- Carries workhead and tailstock past a grinding wheel; 245 mm travel, abrasive dust.
- Datum: middle of the top.
- Below: two rails, 700 long, 25 wide, inner sides 27 off centre, each held by five M6, 35.5 off centre and 140 apart, the third in the middle. Their ball line is 40.5 down, 12.5 from their seats. A rack hangs 17 forward, on two M5, 151 left and 160 right.
- Oil: from the top to both rows of balls, 53.5 off centre.
- Workhead: T-slot 12 DIN 650 on the centre line, used to 355 left. Tailstock: the same, 53 forward, from 48 to 320 right; its nut is 18 square.
- Stop dogs: T-slot 6 along the front, 17 down.
- Ends: covers, M6 at ±78, 19 down.
- With the table on, a 5 mm key must reach five bed screws 71.5 forward, 140 apart, the first 315 left.
- Room: a fixed block 101 forward; outside the rails, the bed 29 down.
- Load: 54 kg (estimated), 530 N, up to 100 beyond the last ball.
- 60 a year.

The ball line fixes the thickness: 40.5 - 12.5 = 28 mm. That leaves at least 8 mm of iron under the 20 mm deep T-slots, and is stiff enough. With 530 N hung 100 mm past the last ball, the table bends 530 x 100³ / (3 x 110,000 x 350,000) = 0.005 mm.

It is 730 mm long, which holds the workhead's 355 on the left, and 200 wide, 1 mm short of the fixed block. A rib 54 wide and 2.5 high runs along the underside. Both rails are pushed against it, so they lie parallel.

The tailstock's slot starts in a 28 mm round well, because its nut is 25.5 across corners and must drop in there. Five 6.8 mm holes pass the key to the bed's screws, and are tapped M8 at the top for plugs against dust.

It is sand-cast in iron and stress-relieved before milling, or it would bend as the slots are opened. The top is ground last.

CAD program (build123d, mm):

```python
"""Table. It is lifted by eye bolts in its T-slot. Once the ways are preloaded, the front bed rail is tightened through its five plugged holes."""

import math
from dataclasses import dataclass
from functools import cache
from build123d import *

X, Y, Z, ORIGIN = Vector(1, 0, 0), Vector(0, 1, 0), Vector(0, 0, 1), (0, 0, 0)
CUT = Mode.SUBTRACT
TABLE_Y = 35
TABLE_W = 200
TABLE_L = 730
TABLE_T = 28
TABLE_RANGE = (-235, 10)  # takes the whole of 203 between centres past the wheel
WAY_FLOOR = 110
RAIL_W = 25
BALL_X = 53.5
RAIL_GAP = 3
RAIL_PITCH = 140
GEAR_X = 17
PINION_Y = -73
STOP_Y = -248
STOP_SIZE = (30, 20)
DOG_SIZE = (32, 42, 26)
DOG_SCREW_OUT = 3
DOG_TOP, DOG_SLOT_Z, DOG_PITCH, DOG_PIN = 2, -17, 16, (4, 12)
DOG_SLOT, DOG_ROOM, DOG_DEPTHS = 6, 11, (6, 11)  # T-slot 6, DIN 650, along the table's front
DOG_NUT_L = DOG_PITCH + 10
TABLE_OILER_Y = 25
TABLE_RIB = 2.5
T_SLOT, T_ROOM, T_DEPTHS = 12, 20, (12, 20)  # T-slot 12, DIN 650
TAIL_WAY_X, TAIL_WAY_Y, TAIL_WAY_ENTRY = 53, 48, 28  # a second one takes the tailstock: its place, start and the well that lets the nut in
TABLE_CHAMFER = 1
TABLE_RIB_W = 2 * (BALL_X - RAIL_W) - RAIL_GAP
WAY_OIL_HOLES = (6, 4, 3)


def facing(place, way):
    """A frame at place whose z points along way."""
    way = Vector(way)
    return Plane(origin=place, x_dir=Y if abs(way.X) > 0.5 else X, z_dir=way).location


def row(count, pitch):
    return [(k - (count - 1) / 2) * pitch for k in range(count)]


def block(xs, ys, zs, mode=Mode.ADD, r=0):
    """A box between the given limits; r rounds its upright edges."""
    with BuildSketch(Plane.XY.offset(min(zs))) as plan:
        with Locations((sum(xs) / 2, sum(ys) / 2)):
            Rectangle(abs(xs[1] - xs[0]), abs(ys[1] - ys[0]))
        if r:
            fillet(plan.vertices(), r)
    extrude(plan.sketch, abs(zs[1] - zs[0]), dir=Z, mode=mode)


def figure(plane, outline):
    """A sketch through corners of (u, v), or (u, v, size): a positive size rounds the corner, a negative one chamfers it."""
    with BuildSketch(plane) as section:
        with BuildLine():
            Polyline([p[:2] for p in outline], close=True)
        make_face()
        for u, v, size in (p for p in outline if len(p) == 3 and p[2]):
            corner = section.vertices().sort_by_distance((u, v, 0))[0]
            if size > 0:
                fillet(corner, size)
            else:
                chamfer(corner, -size)
    return section.sketch


def turned(profile, at=ORIGIN, way=Z, mode=Mode.ADD, arc=(0, 360)):
    """A closed outline of (r, z) revolved about way."""
    frame = Plane(facing(at, way) * Rot(0, 0, arc[0]))
    revolve(figure(Plane(frame.origin, frame.x_dir, -frame.y_dir), profile), Axis(frame.origin, frame.z_dir), arc[1] - arc[0], mode=mode)


def boss(d, places, way, length, mode=Mode.ADD):
    with Locations(*[facing(p, way) for p in places]):
        Cylinder(d / 2, length, align=(Align.CENTER, Align.CENTER, Align.MIN), mode=mode)


def drill(d, places, way, depth):
    boss(d, places, way, depth, CUT)


def hexagon(flats, place, way, length, mode=Mode.ADD):
    with BuildSketch(Plane(facing(place, way))) as section:
        RegularPolygon(flats / 2, 6, major_radius=False)
    extrude(section.sketch, length, dir=way, mode=mode)


def both(half, middle=0):
    return middle - half, middle + half


CAP_HEAD = {3: (5.5, 2.5), 4: (7, 3), 5: (8.5, 4), 6: (10, 5), 8: (13, 6), 10: (16, 8)}  # head, key
CLEARANCE = {3: 3.4, 3.5: 4, 4: 4.5, 5: 5.5, 6: 6.6, 8: 9, 10: 11, 12: 13.5}
HEXAGON = {4: (7, 3.2, 2.8), 5: (8, 4.7, 3.5), 6: (10, 5.2, 4), 8: (13, 6.8, 5.3), 10: (16, 8.4, 6.4), 12: (18, 10.8, 7.5), 16: (24, 14.8, 10)}  # flats, nut, head
ROUND_HEAD = {3: (5.6, 2.4), 3.5: (6.6, 2.9), 4: (8, 3.1), 5: (9.5, 2.75), 6: (10.5, 3.3), 8: (14, 4.4)}


@cache
def make_screw(kind, d, length):
    with BuildPart() as screw:
        if kind == "TAPPING":
            turned([(0, 0), (d / 2, 0), (d / 2, 0.8 * d - length), (0.35, -length), (0, -length)])
        else:
            turned([(0, 0), (d / 2, 0), (d / 2, 0.5 - length), (d / 2 - 0.5, -length), (0, -length)])
        if kind == "ISO4762":
            head, key = CAP_HEAD[d]
            turned([(0, 0), (head / 2, 0), (head / 2, 0.9 * d), (0.45 * head, d), (0, d)])
            hexagon(key, (0, 0, d), -Z, 0.55 * d, CUT)
        elif kind == "ISO4017":
            hexagon(HEXAGON[d][0], ORIGIN, Z, HEXAGON[d][2])
        elif kind == "ISO4026":
            hexagon(d / 2, ORIGIN, -Z, 0.5 * d, CUT)
        else:
            head, high = ROUND_HEAD[d]
            rim = (0.15 if kind == "ISO7380" else 0.45) * high
            turned([(0, 0), (head / 2, 0), (head / 2, rim), (0.38 * head, (rim + 2 * high) / 3), (0.22 * head, high), (0, high)])
            hexagon(0.6 * d, (0, 0, high), -Z, 0.6 * high, CUT)
    return screw.part


@dataclass
class Screws:
    """A pattern of like screws: places are under the heads, way is where the shanks point."""
    kind: str
    d: float
    length: float
    places: list
    way: Vector

    def moved(self, frame):
        """The same screws as seen from another frame."""
        return Screws(self.kind, self.d, self.length, [(frame * Pos(p)).position for p in self.places], (frame * Pos(self.way)).position - frame.position)

    @property
    def hole(self):
        return CLEARANCE[self.d]

    @property
    def counterbore(self):
        return math.ceil(CAP_HEAD[self.d][0] + 1)

    @property
    def tips(self):
        return [Vector(p) + self.way * self.length for p in self.places]

    def clear(self, sink=0, depth=None, corner=0):
        drill(self.hole, self.places, self.way, depth or self.length)
        for place in self.places if sink else ():
            turned([(0, 0), (self.counterbore / 2, 0, corner), (self.counterbore / 2, sink), (0, sink)], place, -self.way, CUT)

    def tap(self, beyond=3):
        drill(round(0.77 * self.d, 1) if self.kind == "TAPPING" else self.d, self.places, self.way, self.length + beyond)

    def at(self, frame=Location()):
        return [frame * facing(p, -self.way) * make_screw(self.kind, self.d, self.length) for p in self.places]

    def under(self, frame, grip, piece):
        """A nut or washer on each shank, grip from the head."""
        return [frame * facing(Vector(p) + self.way * grip, self.way) * piece for p in self.places]

    @property
    def name(self):
        return f"{self.kind} {'' if self.kind == 'TAPPING' else 'M'}{self.d:g}x{self.length:g}"


CAP = "ISO4762"
HEX = "ISO4017"
SET = "ISO4026"
RAIL_SCREWS = Screws(CAP, 6, 25, [(-4, y, 15) for y in row(5, RAIL_PITCH)], -Z)
RAIL_OFF = (RAIL_W + RAIL_GAP) / 2
BED_RAILS = [Rot(0, 0, turn) * Pos(-BALL_X - RAIL_OFF, 0, WAY_FLOOR) for turn in (0, 180)]
TABLE_RAILS = [Rot(0, 0, turn) * Pos(BALL_X - RAIL_OFF, 0, -TABLE_T) * Rot(180, 0, 0) for turn in (0, 180)]
RACK_YS = (PINION_Y - TABLE_Y - TABLE_RANGE[1] - 42, PINION_Y - TABLE_Y - TABLE_RANGE[0] + 42)
RACK_SCREWS = Screws(CAP, 5, 16, [(GEAR_X, y, -TABLE_T - TABLE_RIB - 4.5) for y in (RACK_YS[0] + 9, RACK_YS[1] - 9)], Z)
COVER_SCREWS = Screws(HEX, 6, 20, [(10, y, -19) for y in both(78)], -X)
TABLE_COVERS = [Rot(0, 0, turn) * Pos(TABLE_L / 2, 0, 0) for turn in (-90, 90)]
DOGS = [Pos(TABLE_W / 2, STOP_Y - TABLE_Y - end + side * ((DOG_SIZE[1] + STOP_SIZE[1]) / 2 + DOG_SCREW_OUT), DOG_TOP) for side, end in zip((1, -1), TABLE_RANGE)]  # right, left
DOG_PINS = [(TABLE_W / 2 - DOG_DEPTHS[1] - DOG_PIN[1] / 2, place.position.Y + side * (DOG_NUT_L + DOG_PIN[0] + 0.1) / 2, DOG_SLOT_Z)
            for side, place in zip((1, -1), DOGS)]  # the dogs can't be set for more than the whole stroke
RAIL_PLUGS = Screws(SET, 8, 10, [(x, y - TABLE_Y, -0.5) for x, y, _ in RAIL_SCREWS.moved(BED_RAILS[1]).places], -Z)
RAIL_ACCESS_D = 6.8  # passes the key for a rail's screw
TABLE_OILERS = [(x, TABLE_OILER_Y, 0) for x in both(BALL_X)]  # each drips on a ball cage
T_SLOTS = [(0, -TABLE_L / 2), (TAIL_WAY_X, TAIL_WAY_Y)]

front = TABLE_W / 2
with BuildPart() as table:
    block(both(TABLE_W / 2), both(TABLE_L / 2), (-TABLE_T, 0))
    chamfer(table.edges().filter_by(Axis.Y).group_by(Axis.Z)[-1], TABLE_CHAMFER)
    block(both(TABLE_RIB_W / 2), both(TABLE_L / 2), (-TABLE_T - TABLE_RIB, -TABLE_T))  # both rails lie against this rib
    for x, start in T_SLOTS:
        block(both(T_SLOT / 2, x), (start, TABLE_L / 2), (-T_DEPTHS[0], 0), CUT)
        block(both(T_ROOM / 2, x), (start, TABLE_L / 2), (-T_DEPTHS[1], -T_DEPTHS[0]), CUT)
    drill(TAIL_WAY_ENTRY, [(*T_SLOTS[1], 0)], -Z, T_DEPTHS[1])
    for rail in TABLE_RAILS:
        RAIL_SCREWS.moved(rail).tap()
    for cover in TABLE_COVERS:
        COVER_SCREWS.moved(cover).tap()
    block((front - DOG_DEPTHS[0], front), both(TABLE_L / 2), both(DOG_SLOT / 2, DOG_SLOT_Z), CUT)
    block([front - depth for depth in DOG_DEPTHS], both(TABLE_L / 2), both(DOG_ROOM / 2, DOG_SLOT_Z), CUT)
    drill(DOG_PIN[0], DOG_PINS, X, DOG_PIN[1])
    RAIL_PLUGS.moved(Pos(0, 0, 0.5)).tap(2.5)
    drill(RAIL_ACCESS_D, RAIL_PLUGS.places, -Z, TABLE_T)
    RACK_SCREWS.tap()
    drill(WAY_OIL_HOLES[0], TABLE_OILERS, -Z, TABLE_T)

result = table.part
```
